Needed: 8,000 a year of a small roller through which a switch lever presses on a live contact spring. It turns on a 2 mm steel pin through the lever. From the lever's mid-plane, the lever's face is at 3 mm and the frame's ear at 17 mm; both are earthed metal. The spring is a bronze strip 10 mm wide and 1 mm thick, centred at 10 mm, and may stand at 130 V. It presses with up to about 12 N and slides some 20 mm lengthwise under the roller at each throw. Its top must run 4 mm below the pin's axis, and it must never touch lever or ear. A bearing flange of 7.5 mm radius sits on the lever, centred 13.5 mm from the pin. Dry indoor air.

The spring is live and its neighbours are earthed, so the roller itself has to insulate. Phenolic laminate does that, takes the 12 N easily, and can be turned, grooved, drilled and parted from rod.

The body is 8 mm across, which puts the spring 4 mm below the pin. A flange at each end, 11 mm across, stands 1.5 mm proud: more than the strip's thickness, so the strip can't climb out sideways. It still clears the bearing flange by 0.5 mm.

The flanges are 1.5 mm thick and 10.6 mm apart, which gives the strip 0.3 mm of play on each side. Whichever way the strip drifts, it meets a flange before it can reach lever or ear.

At 13.6 mm long the roller has 0.2 mm of room at each end, so lever and ear keep it in place. The bore is 2.1 mm, free on the pin.

The part in CadQuery (millimetres):

```python
"""Roller, its axis along Z; z = 0 is the end by the lever, 3.2 mm from the lever's mid-plane."""

import cadquery as cq

ROLLER_D = 8
ROLLER_L = 13.6
ROLLER_PIN = 2
GUIDE_D, GUIDE_T = 11, 1.5  # the roller's flanges keep its live leaf off lever and frame
RUN = 0.1  # play of the drilled bore on the pin

roller = (
    cq.Workplane("XY")
    .circle(GUIDE_D / 2)
    .extrude(GUIDE_T)
    .faces(">Z")
    .workplane()
    .circle(ROLLER_D / 2)
    .extrude(ROLLER_L - 2 * GUIDE_T)
    .faces(">Z")
    .workplane()
    .circle(GUIDE_D / 2)
    .extrude(GUIDE_T)
    .faces(">Z")
    .workplane()
    .hole(ROLLER_PIN + RUN)
)

result = roller
```
